- Clamps a bearing's inner ring and a motor rotor or encoder hub against a shaft's shoulder.
- Shaft: 303 stainless, M12 × 0.5 thread, 2.5 mm long from the hub's face to the shaft's end, the last 0.4 mm of it chamfered. The drive flat, 5.5 mm from the axis, runs on through the thread. Threadlocker is allowed.
- A still plate lies 2.85 mm above the hub's face. At the motor ends, still coils stand round the nut, 27.8 mm across inside. It must touch neither.
- It is tightened from the shaft's outer end, before the plate goes in, while the shaft is held. On three shafts in four a slip ring's stub, 4.5 mm thick, already stands 3.2 mm out of that end, with its leads.
- Load: up to 100 N along the shaft. Drive torque goes through a flat on the shaft, not through the nut.
- Rotor magnets are close by.
- Must come off again for a bearing change.
- Make 400 a year.

A fine stainless thread tends to gall against another stainless one, and this nut has to come off again. Brass C360 avoids that, is not magnetic, and turns quickly from bar.

The nut is 2.5 mm thick, the full length of the thread, and ends level with the shaft, 0.35 mm below the still plate. Less the shaft's chamfer, that is 2.1 mm or about four turns of full thread, and the flat takes 13% of each. Over roughly half of what is left of the 12 mm cylinder's surface, 34 mm², 100 N is about 3 MPa. Tightening adds to that: 1 N m, taken as 0.2 × force × diameter, clamps with about 420 N, another 12 MPa, which is still little for brass.

Inside the coils no spanner can reach the nut from the side, so it is driven from its end. Four 2.6 mm slots, open at the rim, take a peg socket. They stop at 7.8 mm radius, leaving 1.8 mm of brass outside the thread. The 18 mm outside diameter leaves 4.9 mm to the coils all round, room for the socket, which must be hollow to pass over the slip ring's stub and leads.

The model, in CadQuery:

```python
"""Shaft nut. Z runs outward along the shaft: the hub's face is at z = 15.5, the shaft's end at z = 18."""

import cadquery as cq

LEAD_IN = 0.3
SHAFT_D = 12
SHAFT_END = 18
STACK_U = 9.5
STACK_L = 6
NUT_U, NUT_D, NUT_SLOT_W, NUT_SLOT_R = STACK_U + STACK_L, 18, 2.6, 7.8


def section(*corners):
    """Half the section of a round piece, from (diameter, z) corners."""
    return cq.Workplane("XZ").polyline([(d / 2, z) for d, z in corners]).close()


nut = section(
    (SHAFT_D, NUT_U),
    (NUT_D, NUT_U),
    (NUT_D, SHAFT_END - LEAD_IN),
    (NUT_D - 2 * LEAD_IN, SHAFT_END),
    (SHAFT_D, SHAFT_END),
).revolve(360, (0, 0, 0), (0, 1, 0))

# slots for a peg socket
slots = (
    cq.Workplane("XY", origin=(0, 0, NUT_U))
    .polarArray(NUT_SLOT_R + NUT_SLOT_W, 0, 360, 4)
    .slot2D(2 * NUT_SLOT_W, NUT_SLOT_W)
    .extrude(SHAFT_END - NUT_U)
)
nut = nut.cut(slots)

result = nut
```
